Job: carry the magnetic flux on the turning side of a two-pole induction motor for a fan. The rotor is on the outside, so this part is a ring round the stator.

The stator is 92 mm across and 56 mm long, has 24 slots, and sends 2.1 mWb a pole across an air gap of 0.4 mm. An aluminium shell is die-cast round our part, and the same metal must run through it from end to end as conductors, joined outside both end faces. The shell's outside is 127 mm at its narrow end, and it needs at least 1.5 mm of metal. The bore is machined after casting, so conductors must stay covered there. The motor turns at about 2,680 rpm on 50 Hz and should start and run without magnetic jerks. We make 20,000 a year.

The ring is stamped from 0.5 mm M400-50A and interlocked into a stack 56 mm long, level with the stator. The sheets are stamped with a 92.3 mm bore, which leaves 0.25 mm a side to machine after casting. The finished bore, as modelled, is 92.8 mm, which gives the 0.4 mm gap. The outside is 124 mm, so the shell keeps at least 1.5 mm.

Thirty closed slots, 3.5 mm deep and 7.5 mm wide with 1.5 mm corners, take the cast conductors. They are wide and shallow to leave steel behind them: the yoke is 11.2 mm deep, and half the flux, 1.05 mWb, crosses 11.2 × 56 mm at about 1.7 T. That is near saturation, so the slots go no deeper.

A bridge closes each slot toward the bore, 1.1 mm thick as stamped and 0.85 mm once machined. It holds the metal in during casting and keeps the conductors covered once the bore is machined. Each sheet is turned slightly on the last, 12° in all, one slot pitch. A conductor then passes a stator tooth gradually, which smooths the torque.

The model, in FreeCAD:

```python
"""Rotor core."""

import FreeCAD as App
import Part
from FreeCAD import Vector

STACK = 56
STATOR_D = 92
AIR_GAP = 0.4
ROTOR_D = 124
BARS, BAR_DEPTH, BAR_W, BAR_R, SKEW = 30, 3.5, 7.5, 49, 12
ROTOR_BORE_R = STATOR_D / 2 + AIR_GAP
Z = Vector(0, 0, 1)


def make_ring(bore, outside, height):
    ring = Part.makeCylinder(outside / 2, height)
    return ring.cut(Part.makeCylinder(bore / 2, height))


def rounded_slot(x, depth, width, radius):
    dx, dy = depth / 2 - radius, width / 2 - radius
    corners = [(x + dx, dy), (x - dx, dy), (x - dx, -dy), (x + dx, -dy)]
    arcs = [
        Part.makeCircle(radius, Vector(cx, cy, 0), Z, 90 * i, 90 * (i + 1))
        for i, (cx, cy) in enumerate(corners)
    ]
    edges = []
    for i, arc in enumerate(arcs):
        following = arcs[(i + 1) % 4]
        edges.append(arc)
        edges.append(Part.makeLine(arc.Vertexes[-1].Point, following.Vertexes[0].Point))
    return Part.Wire(edges)


# left on the bore's radius: 0 as finished, 0.25 for the stamped sheets
stock = 0

slot = rounded_slot(BAR_R, BAR_DEPTH, BAR_W, 1.5)

# the bar follows the rotor axis and turns with a helix around it
axis = Part.Wire([Part.makeLine(Vector(0, 0, 0), Vector(0, 0, STACK))])
helix = Part.makeHelix(360 / SKEW * STACK, STACK, 1)
sweep = Part.BRepOffsetAPI.MakePipeShell(axis)
sweep.setAuxiliarySpine(helix, True, 0)
sweep.add(slot)
sweep.build()
sweep.makeSolid()
bar = sweep.shape()

core = make_ring(2 * (ROTOR_BORE_R - stock), ROTOR_D, STACK)
core = core.cut([bar.rotated(Vector(0, 0, 0), Z, i * 360 / BARS) for i in range(BARS)])

result = core
Part.show(result)
```
